Background: each arm of a bale grabber turns on an upright pivot. Beside the pivot stands this part, the arm's backbone, which joins the hinge plates, the cylinder's lever plates and the rails' supports.

- It stands between two hinge plates 481 mm apart. Its axis is 21 mm ahead of the pivot's and 105 mm outward.
- Two lever plates are welded round it. They push it sideways with 58.5 kN, centred 177 mm above its foot on one arm and 313 mm on the other, and turn it with up to 9 kN m.
- Two hollow 60 mm square supports butt against its front, centred 30 mm from each end. They have no other vent. The post's own way out is a 10 mm hole in each hinge plate, over its bore.
- With the arm open, turned 58.5° outward from straight ahead, the frame's front face is 131 mm behind the pivot. Keep at least 3 mm clear.
- Oven-cured coating; 1,200 a year.

Bending and twist together ask for a closed tube, and flat sides make the seams to plates and supports simple. I use 70 × 8 mm square section in S355, sawn to 481 mm.

As a beam between the hinge plates it sees about 6.5 kN m. Over a modulus of 33.5 cm³ that is 195 MPa. If half the turning moment goes each way, twist adds 4.5 kN m / (2 × 62² × 8) = 73 MPa of shear. Together they come to about 230 MPa, against a yield of 355.

A larger tube doesn't fit well. With the arm open, this one's rounded corner clears the frame by about 9 mm; an 80 mm tube on the same axis would leave 2.

Two 10 mm holes in the front face, 210.5 mm either side of the middle, open into the supports, so that their air can escape through the post in the oven.

The model, in CadQuery:

```python
"""Post. The origin is at its middle, 240.5 mm above its foot; x points to the front, z up."""

import cadquery as cq

PLATE_T = 10
LOWER_EAR_T = 20  # an arm and half the bale stand on this plate
VENT_D = 10  # vents and drains of the welded hollows
FRAME_H = 515
BOX_R = 1.5  # a square tube's corner radius, in walls
FRAME_TOP = LOWER_EAR_T + FRAME_H
POST_W = 70
STUB_W = 60
POST_WALL = 8
BOSS_PROUD = 3.5
BUSH_T = 2.5
SHIM_T = 1
END_PLAY = 1
BOSS_Z = (LOWER_EAR_T + SHIM_T + BUSH_T, FRAME_TOP - BUSH_T - END_PLAY)  # outer faces
HINGE_Z = (BOSS_Z[0] + BOSS_PROUD + PLATE_T / 2, BOSS_Z[1] - BOSS_PROUD - PLATE_T / 2)
POST_L = HINGE_Z[1] - HINGE_Z[0] - PLATE_T
STUB_Z = (POST_L - STUB_W) / 2  # each side of the post's middle


def box_tube(width, wall, length):
    bore_w = width - 2 * wall
    bore = cq.Workplane("XY").box(bore_w, bore_w, length).edges("|Z").fillet((BOX_R - 1) * wall)
    return cq.Workplane("XY").box(width, width, length).edges("|Z").fillet(BOX_R * wall).cut(bore)


vents = (
    cq.Workplane("YZ", origin=(POST_W / 2, 0, 0))
    .pushPoints([(0, -STUB_Z), (0, STUB_Z)])
    .circle(VENT_D / 2)
    .extrude(-2 * POST_WALL)
)
post = box_tube(POST_W, POST_WALL, POST_L).cut(vents)

result = post
```
